This part closes in the position sensor at the rear of a servo motor. Measure from the motor's axis and the bracket's rear face: z to the rear, y up, x right seen from behind.
- Bracket spigot: 51.47 mm across, 4.5 long, with a 1.5 mm O-ring on a 49.1 mm groove floor.
- Bracket threads for this part: M3 at (26, 16), (16, -26), (-26, -16), (-16, 26).
- Screw heads on the bracket: 5.5 across, 3 high, at (16, 26), (-26, 16), (-16, -26), (26, -16).
- The sensor is 45 across and reaches z = 24; its cores reach z = 28.
- Lead exit on top: flat seat at y = 28.5 for a foot that spans x -11 to 11 and z 14.3 to 30.3, with a nose on to x -14 between z 14.8 and 25.8, window 8 x 11 at z = 21.8, M2.5 threads at x 7.5, z 17.5 and x -8, z 27.5.
- M5 bolts with 8.5 mm heads pass along (±24.75, ±24.75).
- Stay within 60 mm square and 40 long.
- Dust and splashes outside; 100,000 a year.

At 100,000 a year, a cup with this many pockets is a die casting, in A380. Only the holes and the faces that seal or locate are machined.

The mouth is turned to 51.5 mm, which leaves the O-ring 1.2 mm and squeezes it by 20%. A small chamfer leads the ring in. The cover is 31.5 mm long with a 2.5 mm end wall, so 1 mm stays free behind the cores.

Its outline is a square with relieved corners, which lets the M5 bolts and their key pass. Four notches at the front, 4.5 mm deep, clear the bracket's screw heads. Four more at the rear, 6 mm deep, sink the cover's own M3 heads below the end face. Each opens to its own end face, so the die forms them without slides.

The outside has 1 degree of draft. A flat is therefore milled on top at 28.5 mm for the lead exit, with its window and threads. The rear notch at (-16, 26) starts at z = 25.5 and so takes 0.3 mm from under the nose's corner; the rest of the foot lies on the flat.

CAD program (build123d, mm):

```python
"""Encoder cover."""

from functools import cache
from math import radians, tan
from build123d import *

SIZE, LENGTH = 60, 105.5
RELIEF, RELIEF_R, LOBE_R = 10, 5, 2.5  # corner reliefs for the mounting bolts
FRAME_L, BRACKET_T = 69, 5
COVER_AT = FRAME_L + BRACKET_T
COVER_L = LENGTH - COVER_AT
COVER_DRAFT = 1
BOSS_DRAFT = 3
COVER_HALF = 29.2
SEAM = 0.4
LEAD_IN = 0.5
STOCK = 0.5
CLEAR = {2: 2.4, 2.5: 2.9, 3: 3.4}
BRACKET_SCREWS = [(16, 26), (-26, 16), (-16, -26), (26, -16)]
COVER_SCREWS = [(y, x) for x, y in BRACKET_SCREWS]
NOTCH_R, FRONT_NOTCH_L, REAR_NOTCH_L = 3, 4.5, 6
COVER_EDGE_R = 0.8
COVER_WALL, COVER_BORE = 2.5, 51.5
SPIGOT_L = 4.5
BLOCK_SEAT = 28.5
BLOCK_AT = 96.3
BLOCK_W = 22
BLOCK_L = 16
BLOCK_SCREWS = [(-7.5, -4.8), (8, 5.2)]
NOSE_L = 3
BLOCK_WINDOW = (0, -0.5, 8, 11)  # x, y, width, length; the plug on the sensor's cores passes through it
BLOCK_SEAT_CENTRE, BLOCK_SEAT_SIZE = (NOSE_L / 2, 3), (BLOCK_W + NOSE_L + 2, BLOCK_L + 8, 3.5)
WINDOW_R = 2
MIN = (Align.CENTER, Align.CENTER, Align.MIN)


def slope(length, angle):
    return length * tan(radians(angle))


def level(z):
    return Plane.XY.offset(z)


def turned(points):
    """A solid of revolution about z through (radius, z) points; a third size rounds that corner."""
    with BuildPart() as part:
        with BuildSketch(Plane.XZ) as profile:
            Polygon(*[point[:2] for point in points], align=None)
            for radius, z, blend in [point for point in points if len(point) == 3]:
                fillet(profile.vertices().sort_by_distance((radius, z, 0))[0], blend)
        revolve(axis=Axis.Z)
    return part.part


def lobed(half):
    """The housings' outline: a square with its four corners relieved."""
    drop = SIZE / 2 - half
    with BuildSketch() as outline:
        Rectangle(2 * half, 2 * (half - RELIEF))
        Rectangle(2 * (half - RELIEF), 2 * half)
        inner = [v for v in outline.vertices() if max(abs(v.X), abs(v.Y)) < half - 1]
        fillet(inner, RELIEF_R + drop)
        fillet([v for v in outline.vertices() if abs(abs(v.X) + abs(v.Y) - 2 * half + RELIEF) < 1e-3], LOBE_R - drop)
    return outline.sketch


def lobed_body(*rows):
    """A housing's outside through (z, half width) rows."""
    with BuildPart() as part:
        for z, half in rows:
            with BuildSketch(level(z)):
                add(lobed(half))
        loft(ruled=True)
    return part.part


def corner_notch(x, y, r):
    """Room for a screw's head at x, y, open toward the corner that lies beyond it."""
    with BuildSketch() as notch:
        with Locations((x + (10 - r) * (1 if x > 0 else -1), y + (10 - r) * (1 if y > 0 else -1))):
            RectangleRounded(20, 20, r)
    return notch.sketch


def on_top(seat, depth):
    """A lead exit's own coordinates in those of the housing under it."""
    return Plane(origin=(0, seat, depth), x_dir=(-1, 0, 0), z_dir=(0, 1, 0))


def front_notches():
    with BuildPart() as notches:
        with BuildSketch(level(FRONT_NOTCH_L)):
            add([corner_notch(x, y, NOTCH_R) for x, y in BRACKET_SCREWS])
        extrude(amount=-FRONT_NOTCH_L - STOCK, taper=-BOSS_DRAFT)
    return notches.part


@cache
def cover_casting():
    """z = 0 is the face that lies on the bracket."""
    room, floor = COVER_BORE / 2 - 0.3, COVER_L - COVER_WALL
    with BuildPart() as part:
        add(lobed_body((-STOCK, COVER_HALF - SEAM - 0.1), (0, COVER_HALF - SEAM), (SEAM, COVER_HALF), (COVER_L, COVER_HALF - slope(COVER_L, COVER_DRAFT))))
        fillet(part.faces().sort_by(Axis.Z)[-1].edges(), COVER_EDGE_R)
        add(turned([(0, -STOCK), (room, -STOCK), (room - 0.9, floor, 1.5), (0, floor)]), mode=Mode.SUBTRACT)
        # notches for the heads of the bracket's screws and of its own
        add(front_notches(), mode=Mode.SUBTRACT)
        with BuildSketch(level(COVER_L - REAR_NOTCH_L)):
            add([corner_notch(x, y, NOTCH_R) for x, y in COVER_SCREWS])
        extrude(amount=REAR_NOTCH_L, taper=-BOSS_DRAFT, mode=Mode.SUBTRACT)
    return part.part


bore = COVER_BORE / 2
with BuildPart() as part:
    add(cover_casting())
    add(turned([(0, -1), (SIZE, -1), (SIZE, 0), (bore + 0.3, 0), (bore, 0.7), (bore, SPIGOT_L + LEAD_IN), (0, SPIGOT_L + LEAD_IN)]), mode=Mode.SUBTRACT)
    with Locations(COVER_SCREWS):
        Cylinder(CLEAR[3] / 2, COVER_L, align=MIN, mode=Mode.SUBTRACT)
    # seat of the encoder lead's block, with its window and screws
    top = on_top(BLOCK_SEAT, BLOCK_AT - COVER_AT)
    with BuildSketch(top):
        with Locations(BLOCK_SEAT_CENTRE):
            RectangleRounded(*BLOCK_SEAT_SIZE)
    extrude(amount=2, mode=Mode.SUBTRACT)
    with BuildSketch(top):
        with Locations(BLOCK_WINDOW[:2]):
            RectangleRounded(*BLOCK_WINDOW[2:], WINDOW_R)
        with Locations(BLOCK_SCREWS):
            Circle(2.5 / 2)
    extrude(amount=-7, mode=Mode.SUBTRACT)

result = part.part
```
